Two hose ports stand on the steel deck of a chiller. At -20 °C their bare elbows sweat, and we want a tray under them that gathers the drips and keeps them out of the port holes.

Datum: the point midway between the ports, on the deck's upper face; y runs to the rear.

- Ports: threads of 20.96 mm at x ±32, through holes in the deck.
- On each thread a sealing washer, 32 mm across and 2 mm thick, and a lock nut press down on the tray and hold it. The washer's underside may lie up to 9 mm above the deck.
- Elbows swivel above and reach 29 mm from the port's axis.
- Room: the mouth frame begins at y -48, the deck's rear bend at y 93.

Pushing in a tube puts up to 50 N × 52 mm = 2.6 N m on a port. Water, glycol and 70 % ethanol wet the tray. 2,000 a year.

A shallow tray with raised seats is a moulder's shape, so it is injection moulded in ABS. The ABS is to be wipe-tested with ethanol.

The outline is a rounded triangle, 134 × 110 mm. From y -35 to y 75, it fits the room. Inside the 2 mm rim its hollow extends 33 mm in front of and beside the port axes and 30.6 mm obliquely to the rear, against the elbows' reach of 29 mm. The floor is 2 mm thick and lies 2 mm below the rim, to gather drips.

An outline 4 mm smaller all round, with a 4 mm rim, would be too small: its hollow would end 27 mm in front of and beside the port axes and 24.6 mm obliquely to the rear, up to 4.4 mm short of an elbow's tip. So wide a rim, solid and twice as thick as the floor, would also show sink marks. At 2 mm the rim is as thick as the floor. Its edges are rounded to 0.8 mm.

Round each port a boss rises to 4 mm, with a top 35 mm across for the 32 mm washer. The seal thus lies 2 mm above the tray's floor. The bosses are cored from below by a ring groove 2 mm deep, against sink marks. Inside the groove a full-height ring remains and carries the nut's clamping force to the deck.

The port holes taper from 21.7 to 21.5 mm for draft. The floor is closed: a hole in it would drain the tray on to the deck, where nothing seals its underside and water can creep into the port holes. The nuts hold the tray without a screw, so it needs no screw hole either. It holds about 15.6 ml and must be wiped out before it spills. Dry ports are still to be tested.

The model, in CadQuery:

```python
"""Port plate."""

import cadquery as cq

BOTH = (-1, 1)
PORT_X = 32
PLATE_BOSS = 4
PORT_HOLE = 21.5


def turned(*profile):
    """A round body from its (radius, z) profile."""
    return cq.Workplane("XZ").polyline(profile).close().revolve(360, (0, 0, 0), (0, 1, 0))


def plate_outline(inset):
    return (
        cq.Workplane("XY")
        .polyline([(-PORT_X - 3, -3), (PORT_X + 3, -3), (0, 43)])
        .close()
        .offset2D(32 - inset)
    )


# the pocket narrows downwards from the top face
pocket = (
    plate_outline(2)
    .extrude(PLATE_BOSS - 2, taper=3)
    .rotate((0, 0, 0), (0, 1, 0), 180)
    .translate((0, 0, PLATE_BOSS))
)
plate = plate_outline(0).extrude(PLATE_BOSS, taper=3).cut(pocket).edges(">Z").fillet(0.8)

boss = turned((0, 1), (19.5, 1), (19, 3), (17.5, PLATE_BOSS), (0, PLATE_BOSS))
bore = turned((0, 0), (PORT_HOLE / 2 + 0.1, 0), (PORT_HOLE / 2, PLATE_BOSS), (0, PLATE_BOSS))
core = turned((12.8, 0), (16.6, 0), (16.4, 2), (13, 2))  # cored from below
for s in BOTH:
    port = (s * PORT_X, 0, 0)
    plate = plate.union(boss.translate(port)).cut(bore.translate(port)).cut(core.translate(port))

result = plate
```
